The left end wall of a drone's slide-in battery, 200 a year. The pack weighs 3 kg and runs on its end walls, which must stand proud of the case all round so that the case never rubs.

The case is a bent ABS sleeve with 1.5 mm walls, 196 x 66 mm outside with 10 mm corners. Its edge stops 2 mm short of the pack's outer face. The guides admit an end profile of up to 201 x 70.4 mm. Datum is the middle of that face, y forward. Inside, a circuit board 1.6 mm thick stands upright across the pack, its rear face at y = 76, and needs its end held. It is 60 mm tall, and that end lies 3 mm inside the pack's outer face.

Springs push the pack rearward, 20 N on this side. A latch tooth 15 mm tall, at mid-height, reaches 1.8 mm into the face and must find an edge at y = -34 to hold against.

The wall must bond to an ABS sleeve, so it is ABS too. Groove, ribs and latch slot all open square to the face, so a plain two-part injection mould without slides makes the whole piece. Straight walls would drag in the mould, so all have 1 degree of draft, with rim, lip and ribs thinner toward their tips and the slot narrower toward its floor; over the lip's 2.5 mm that takes 0.04 mm off each side. The mould parts at the foot of the outer chamfer.

The profile is 200 x 70 mm with 12 mm corners. The draft takes 0.07 mm off each side at the rim's edge, which still stands 1.93 mm proud of the sleeve all round. The sleeve's edge is bonded in a groove between the outer rim and an inner lip, 1.2 mm thick at its root, with 0.1 mm for glue on each side at the groove's floor. The lip stands 2.5 mm high and squares the thin sleeve while the glue sets.

The plain wall is 2 mm. The latch slot is 7 mm wide and 46 mm tall at the face and 2.4 mm deep, deeper than that wall, so the material behind it is built up to 4 mm and 1.6 mm remains under the slot. Its front edge lies at y = -34. Two ribs, 2 mm apart at their roots and 30 mm tall, hold the board's end. The outer edge has a 1 mm chamfer, which helps the pack into its guides.

The part in CadQuery (millimetres):

```python
"""Battery cheek. The shell's edge is bonded between its rim and its lip, and the board's end stands between two ribs. x points out of the pack, and the datum face lies at x = 4. Turned over about y, it closes the left side."""

import cadquery as cq

GLUE_GAP, PRINT_GAP = 0.1, 0.2  # on each side, for the glue in the groove and for the board between the ribs
SIDES = (1, -1)  # both ways from a middle
PACK_L = 200
PACK_H = 70
PACK_R = 12
CHEEK_T, CHEEK_WALL, CHEEK_PROUD, CHEEK_LIP, CHEEK_RIB, SHELL_WALL = 4, 2, 2, 2.5, 1.2, 1.5
CATCH_Y, CATCH_W, CATCH_H, CATCH_DEPTH = -37.5, 7, 46, 2.4
PACK_BOARD_Y = 76
BOARD_T = 1.6
BOARD_GROOVE = 30
CHEEK_DRAFT = 1  # degrees, on all walls for the mould; the sizes hold at their roots and at the slot's mouth


def plane_at(x):
    """A workplane at x that faces into the pack, with local axes (z, y)."""
    return cq.Workplane("ZY", origin=(x, 0, 0))


def pack_profile(x, inset):
    profile = cq.Sketch().rect(PACK_H - 2 * inset, PACK_L - 2 * inset).vertices().fillet(PACK_R - inset).reset()
    return plane_at(x).placeSketch(profile)


floor, inset = CHEEK_T - CHEEK_WALL, CHEEK_PROUD + SHELL_WALL + GLUE_GAP

cheek = pack_profile(CHEEK_T, 0).extrude(CHEEK_T, taper=CHEEK_DRAFT).faces(">X").edges().chamfer(1)
cheek = cheek.cut(pack_profile(floor, CHEEK_PROUD - GLUE_GAP).extrude(floor, taper=-CHEEK_DRAFT))
cheek = cheek.union(pack_profile(floor, inset).extrude(CHEEK_LIP, taper=CHEEK_DRAFT))
cheek = cheek.cut(pack_profile(floor, inset + CHEEK_RIB).extrude(CHEEK_LIP, taper=-CHEEK_DRAFT))  # leaves the lip

ribs = (
    plane_at(floor)
    .pushPoints([(0, PACK_BOARD_Y + BOARD_T / 2 + way * ((BOARD_T + CHEEK_RIB) / 2 + PRINT_GAP)) for way in SIDES])
    .rect(BOARD_GROOVE, CHEEK_RIB)
    .extrude(CHEEK_LIP, taper=CHEEK_DRAFT)
)
catch_wall = (
    plane_at(floor)
    .center(0, CATCH_Y)
    .slot2D(CATCH_H + 2 * CHEEK_WALL, CATCH_W + 2 * CHEEK_WALL)
    .extrude(floor, taper=CHEEK_DRAFT)
)
catch_slot = (
    plane_at(CHEEK_T)
    .center(0, CATCH_Y)
    .slot2D(CATCH_H, CATCH_W)
    .extrude(CATCH_DEPTH, taper=CHEEK_DRAFT)
)

result = cheek.union(ribs).union(catch_wall).cut(catch_slot)
```
